- Closes the side of a drone's battery box. It comes off whenever a battery is changed.
- Opening: 267 mm long and 105 mm high inside. Datum: its middle, in the plane of the mouth.
- Box walls: 1.5 mm thick. Top and floor have 3.4 mm holes for M3 screws, 118 mm to each side and 9 mm in from the mouth.
- The floor has a central notch at the mouth, 34 mm wide and 20 mm deep, for a finger.
- Behind the door: a 2.35 kg battery in soft foam, which presses lightly on it. A hard landing makes that 46 N.
- The door should lie flush, and go in with one hand.
- Used outdoors; 120 needed a year.

Flush fit and a one-handed start pull against each other: a close door is hard to enter. I give it 0.4 mm of play on every side, so it measures 266.2 x 104.2 mm, and make the lower flange 26 mm deep against 18 mm for the upper. The longer flange enters first and guides the rest.

It is 1.5 mm 5052 sheet, laser-cut and bent twice, with no tooling of its own. The two flanges stiffen the panel along its length against the battery's 46 N. The short ends stay plain.

Each flange has two holes for M3 clinch nuts, 9 mm behind the face. The screws then enter through the box's top and floor, and nothing stands out from the door. A 26 x 12 mm slot in the lower flange lies above the floor's notch, where a finger can hook in and pull. Edges that a hand meets are broken by 0.3 mm. I brush them in the flat, before bending.

The part in FreeCAD (millimetres):

```python
"""Battery door. Lies on its outer face: x along the opening, y up, z into the box."""

import FreeCAD as App
import Part
from FreeCAD import Vector

CLINCH_SEAT = {3: 4.2, 4: 5.4, 5: 6.4}
SHEET = 1.5
BEND_R = 1.5
SHEET_BREAK = 0.3
BOX_WIDTH = 82
BOX_LENGTH = 270
BOX_HEIGHT = 108
DOOR_FLANGE, DOOR_LIP, DOOR_PLAY = 18, 26, 0.4  # the longer, lower flange leads the door in
DOOR_GRIP = (26, 12)
DOOR_GRIP_AT = 13
DOOR_SCREW_X = 73
DOOR_SCREW_Y = 118


def bend_edges(part, length, z):
    """The full-length edges at a height."""
    return [e for e in part.Edges if abs(e.Length - length) < 0.01 and abs(e.CenterOfMass.z - z) < 0.01]


def slot(length, width, y, z, depth):
    """An upright slot along x, cut from y towards +y."""
    r = width / 2
    a = length / 2 - r
    outline = Part.Wire([
        Part.LineSegment(Vector(-a, y, z - r), Vector(a, y, z - r)).toShape(),
        Part.Arc(Vector(a, y, z - r), Vector(a + r, y, z), Vector(a, y, z + r)).toShape(),
        Part.LineSegment(Vector(a, y, z + r), Vector(-a, y, z + r)).toShape(),
        Part.Arc(Vector(-a, y, z + r), Vector(-a - r, y, z), Vector(-a, y, z - r)).toShape(),
    ])
    return Part.Face(outline).extrude(Vector(0, depth, 0))


def brush_edges(part):
    """Breaks the cut edges, but for round holes. They are brushed in the flat: the piece is too limp for the tumbler."""
    cut, skin = [], []
    for f in part.Faces:
        narrow = f.Area < SHEET / 2 * sum(e.Length for e in f.Edges)
        (cut if narrow else skin).append(f)
    skin_edges = [e for f in skin for e in f.Edges]
    edges = [e for f in cut for e in f.Edges
             if len(e.Vertexes) > 1 and any(e.isSame(s) for s in skin_edges)]
    return part.makeChamfer(SHEET_BREAK, edges)


DOOR_LENGTH, DOOR_HEIGHT = BOX_LENGTH - 2 * SHEET - 2 * DOOR_PLAY, BOX_HEIGHT - 2 * SHEET - 2 * DOOR_PLAY

side = DOOR_HEIGHT / 2
section = [
    (-side, 0),
    (side, 0),
    (side, DOOR_FLANGE),
    (side - SHEET, DOOR_FLANGE),
    (side - SHEET, SHEET),
    (-side + SHEET, SHEET),
    (-side + SHEET, DOOR_LIP),
    (-side, DOOR_LIP),
    (-side, 0),
]
outline = Part.makePolygon([Vector(-DOOR_LENGTH / 2, y, z) for y, z in section])
part = Part.Face(outline).extrude(Vector(DOOR_LENGTH, 0, 0))
part = part.makeFillet(BEND_R + SHEET, bend_edges(part, DOOR_LENGTH, 0))
part = part.makeFillet(BEND_R, bend_edges(part, DOOR_LENGTH, SHEET))

cuts = [
    Part.makeCylinder(CLINCH_SEAT[3] / 2, SHEET, Vector(x, s * side, BOX_WIDTH - DOOR_SCREW_X), Vector(0, -s, 0))
    for x in (-DOOR_SCREW_Y, DOOR_SCREW_Y) for s in (1, -1)
]
cuts.append(slot(*DOOR_GRIP, -side, DOOR_GRIP_AT, SHEET))
part = part.cut(cuts).removeSplitter()

result = brush_edges(part)
Part.show(result)
```
